Round the edge of a bowed instrument's spruce top runs an inlaid dark line that also helps to stop cracks that start at the rim. Its groove is 1 mm wide and 1.5 mm deep, begins 2 mm in from the outline and follows it from the saddle, whose end is 17 mm from the centre line at the tail, to the neck joint, 534 mm along the outline from that centre line. The outline's tightest bend has a radius of 58 mm, and the waist bends the opposite way at 91 mm. One strip is needed for each half of the top, so 24 a year; the top is scraped level and varnished once the line is in.

Walnut is dark right through, so the line survives scraping the top level, and a single strip saves building up a sandwich of dyed veneers.

The strip is 0.9 mm thick and leaves 0.05 mm on each side of the groove for glue. It is 1.5 mm high and finishes flush with the rim. Bent hot, it stretches by only 0.45 / 55 = 0.8 % at the tightest curve, so it follows the bouts and the reversed waist without cracking.

It begins 0.5 mm short of the saddle's end and stops 1 mm before the neck joint, so its length needs no exact fitting. The section is a plain rectangle with no top or bottom. The same bent strip, turned over, therefore serves the other half, and one form makes all 24.

CAD program (OpenSCAD, mm):

```openscad
// Purfling.

$fn = 720;

BODY_L = 408;
OUTLINE = [[17, 110, 40], [2.5, 86, 68], [2.5, 250, 14], [10, 91, -54], [10, 280, 8], [2.5, 58, 81], [2.5, 105, -21]];  // flat, radius, turn
PURFLING_IN = 2;
PURFLING_T = 0.9;
PURFLING_H = 1.5;
GROOVE_W = 1;
SADDLE_W = 34;

// The length of the first n stretches.
function run(stretches, n) = n == 0 ? 0 : stretches[n - 1][0] + run(stretches, n - 1);

// The place after part of a stretch, from a place given as x, y and heading.
function ahead(at, length, turn, part) =
    turn == 0
        ? [at[0] + part * cos(at[2]), at[1] + part * sin(at[2]), at[2]]
        : let (radius = length / turn * 180 / PI, heading = at[2] + turn * part / length)
          [at[0] + radius * (sin(heading) - sin(at[2])),
           at[1] + radius * (cos(at[2]) - cos(heading)),
           heading];

// The place s along flats and bends from the middle of the tail, as x, y and heading; the body is on the left.
function walk(stretches, s, i = 0, at = [BODY_L, 0, 90]) =
    i == len(stretches)
        ? at
        : let (length = stretches[i][0], turn = stretches[i][1], part = max(min(s, length), 0))
          walk(stretches, s - length, i + 1, ahead(at, length, turn, part));

BOUTS = [for (o = OUTLINE) each [[o[0], 0], [o[1] * abs(o[2]) * PI / 180, o[2]]]];
SHOULDER = walk(BOUTS, run(BOUTS, len(BOUTS)));
STRETCHES = concat(BOUTS, [[-SHOULDER[0] / cos(SHOULDER[2]), 0]]);
STATIONS = [for (i = [0:len(STRETCHES)]) run(STRETCHES, i)];
RIB_L = STATIONS[len(STRETCHES)];
PURFLING_RUN = [SADDLE_W / 2 + 0.5, RIB_L - 1];

function along(s, inset = 0) =
    let (p = walk(STRETCHES, s))
    [p[0] - inset * sin(p[2]), p[1] + inset * cos(p[2])];

// Stops from start to end: the ends of each flat, and close steps round each bend.
function stops(start, end) = [
    for (i = [0:len(STRETCHES) - 1])
        let (a = max(STATIONS[i], start),
             b = min(STATIONS[i + 1], end),
             n = max(1, ceil(abs(STRETCHES[i][1]) * $fn / 360)))
        if (b > a)
            for (j = [0:n - 1]) a + (b - a) * j / n,
    end
];

// A strip that runs inset from the treble outline.
module band(inset, thick, start = 0, end = RIB_L) {
    s = stops(start, end);
    polygon(concat(
        [for (i = [0:len(s) - 1]) along(s[i], inset)],
        [for (i = [len(s) - 1:-1:0]) along(s[i], inset + thick)]
    ));
}

module purfling() {
    linear_extrude(PURFLING_H)
        band(PURFLING_IN + (GROOVE_W - PURFLING_T) / 2, PURFLING_T, PURFLING_RUN[0], PURFLING_RUN[1]);
}

purfling();
```
